The spray tanks on our helicopter lift out by hand. Each has a flat bar across its inner side, and I want a bracket that catches each end of that bar. Four per machine, 600 a year, washed in chemicals daily.

The bracket sits on a 16 mm tube that runs fore and aft; take its centre as origin, y toward the tank, z up. The bar is 6 thick and 16 high, and lies from y 13 to 19 and z −5 to 11, parallel to the tube. Its end stops 3.4 mm short of the bracket's middle. It drops in from above and is locked by a 5 mm detent pin, 30 long up to its ball and 36 to its tip, pushed in from the tank's side. The tank stands on its own seat, so the bar must not rest on anything.

A full tank weighs 13.5 kg. Allow 2 g sideways or upward, shared by two brackets: 130 N each.

The bar comes in from above and one end, so the catch is a slot 6.5 wide, open at the top, the end and the bottom. With no floor in it, the tank's weight stays on its seat and dirt falls through. The mouth widens by 1 mm on each side to guide the bar in.

A 6 mm web in the middle stops the bar lengthwise with 0.4 mm to spare. There is a slot on both sides of the web, so one bracket serves the front and rear ends of either tank.

The pin crosses above the bar, 0.3 mm clear of it, and is held in the metal on both sides of the slot. It therefore works in double shear, and 130 N is nothing to it.

The block is 24 long, milled from 6061-T6. Its 16.2 mm bore slides on the tube and an M5 set screw from the top locks it. An upward pull of 130 N at y 16 twists it by only 2 N m.

The part in CadQuery (millimetres):

```python
"""Stay bracket. About the side rail; it has a slot on either side, and so serves both ends of a stay"""

import cadquery as cq

RAIL_Y = 150
RAIL_D = 16
TANK_Y = 275
STAY_PAD_Y = 92
STAY_BOSS_H = 14
STAY_T = 6
CATCH_W = 24
CATCH_WEB = 6
CATCH_TOP = 20
CATCH_PINS = [(7.5, 13.8), (-7.5, 13.8)]
STAY_Y = TANK_Y - STAY_PAD_Y - STAY_BOSS_H - STAY_T - RAIL_Y

near, far, w = STAY_Y - 0.25, STAY_Y + STAY_T + 0.25, CATCH_W / 2
slot = [(near, -20), (far, -20), (far, CATCH_TOP - 2), (far + 2, CATCH_TOP + 2), (near - 2, CATCH_TOP + 2), (near, CATCH_TOP - 2)]

bracket = (
    cq.Workplane("YZ")
    .polyline([(-12, -12), (25, -12), (25, CATCH_TOP), (-4.5, CATCH_TOP), (-4.5, 10.5), (-12, 10.5)])
    .close()
    .extrude(w, both=True)
)
for y, z, radius in [(-12, -12, 8), (25, -12, 2), (25, CATCH_TOP, 1), (-4.5, CATCH_TOP, 1), (-12, 10.5, 7)]:
    bracket = bracket.edges(cq.selectors.NearestToPointSelector((0, y, z))).fillet(radius)

for x in (-w, CATCH_WEB / 2):
    bracket = bracket.cut(cq.Workplane("YZ").workplane(offset=x).polyline(slot).close().extrude(w - CATCH_WEB / 2))

bracket = (
    bracket
    .cut(cq.Workplane("YZ").circle((RAIL_D + 0.2) / 2).extrude(w, both=True))
    .cut(cq.Workplane("XY").circle(5 / 2).extrude(CATCH_TOP))
    .cut(cq.Workplane("XZ").workplane(offset=-25).pushPoints(CATCH_PINS).circle(5.2 / 2).extrude(25 + 4.5))
)

result = bracket
```
